The top member of a camera gimbal is a level beam under the pan motor, gripped by clamps for 25 mm tube. Measured forward from the pan axis, clamps 6 mm wide are centred at -157, -111, -45, 45, 72 and 104 mm. A vertical tube of 23 mm bore ends 0.5 mm below the underside at -134 mm, and a 5.5 mm video cable must pass from the beam's rear end down into it. Push-in caps for a 23 mm bore close both ends. A hard landing brings about 10 N m at the vertical tube's joint. Make 40 a year.

Since the beam needs a large hole beside its most loaded joint, I choose 6061 aluminium tube, 25 x 1 mm, over carbon, whose plies the hole would cut. It is sawn to 271 mm, which leaves 2 mm beyond the outermost clamp at each end.

The hole is 16 mm across, through the lower wall only. It lies within the vertical tube's 23 mm bore, so its edge stays covered, and it gives the stiff cable room to turn down. The two rear clamps sit either side of it and share the joint's moment, so the pierced section sees only part of the 10 N m. Even the whole 10 N m on its remaining modulus of about 210 mm³ would give 48 MPa before the hole's stress concentration. A jig locates the hole, and the tube is anodised black.

The model, in OpenSCAD:

```openscad
// Offset tube. Z points forward from its rear end, which lies 162 mm behind the pan axis; +Y points down.

$fn = 96;

TUBE_D = 25;
TUBE_WALL = 1;
TUBE_R = TUBE_D / 2;
TUBE_BORE = TUBE_D - 2 * TUBE_WALL;
SHELF_Y = 88;
SHELF_CLAMPS = 32;
CABLE_HOLE = 16;
SET_BACK = 134;  // the down tube behind the pan axis, which balances it
TEE_STUB = 28;
SPINE_MARGIN = 5;
OFFSET_L = TEE_STUB + SET_BACK + SHELF_Y + SHELF_CLAMPS / 2 + SPINE_MARGIN;

module annulus(outside, bore) {
    difference() {
        circle(d = outside);
        circle(d = bore);
    }
}

module offset_tube() {
    difference() {
        linear_extrude(OFFSET_L)
            annulus(TUBE_D, TUBE_BORE);

        // lets the video cable into the down tube
        translate([0, TUBE_R, TEE_STUB])
            rotate([-90, 0, 0])
                cylinder(d = CABLE_HOLE, h = TUBE_D, center = true);
    }
}

offset_tube();
```
